We need the running face for a hull seal on an underwater thruster. All heights are from the thruster's mounting face.

The seal grips a 50 mm cylinder from 10 to 30 mm up, and the thruster is fitted and removed many times a season. Below the face, the aluminium socket has a 50.1 mm bore, 8 mm deep, with a shoulder at the bottom that narrows to 46 mm. Four cables and their covered splices pass up the middle and reach 20.5 mm from the centre. Liquid resin is poured round them afterwards and must stay in.

A separate rim, 7 mm high, closes the top and will be made to suit your bore. Nothing may stand higher than 50 mm. Outside is salt water at up to 0.5 MPa. We build 300 a year.

The seal needs a hard, smooth, round surface that salt water hardly pits, so this is a tube of 316, turned and polished. Aluminium would depend on a coating that the seal and careless fitting wear through.

The outside is 50 mm and the bore 48 mm. That leaves 3.5 mm between the splices and the wall for resin. Even empty, the 1 mm wall would see only 0.5 × 25 / 1 = 12.5 MPa at full depth, and the resin backs it.

It is 46 mm long: 8 mm bonded in the socket, and 38 mm above the face. The polished surface therefore runs 8 mm past the seal's upper edge, and with the rim on top the stem ends at 45 mm. The bore's edges and the outer foot edge are broken by 0.3 mm, so that it enters the socket without scraping off the glue.

The part in CadQuery (millimetres):

```python
"""Stem sleeve. Its foot is at z = 0, so the mounting face is at z = 8."""

import cadquery as cq

BREAK = 0.3  # broken edges
MOUNT_Z = 86  # the face that meets the hull; this and the heights worked out from it count from the thruster's axis
STEM_R, STEM_H, CAP_H = 25, 45, 7
STEM_WALL = 1
STEM_SEAT_L = 8
STEM_TOP = MOUNT_Z + STEM_H
STEM_FOOT = MOUNT_Z - STEM_SEAT_L
CAP_Z = STEM_TOP - CAP_H

length, bore = CAP_Z - STEM_FOOT, STEM_R - STEM_WALL
sleeve = (
    cq.Workplane("XY")
    .circle(STEM_R)
    .circle(bore)
    .extrude(length)
    .faces("<Z")
    .edges()
    .chamfer(BREAK)
    .faces(">Z")
    .edges(cq.selectors.RadiusNthSelector(0))
    .chamfer(BREAK)
)

result = sleeve
```
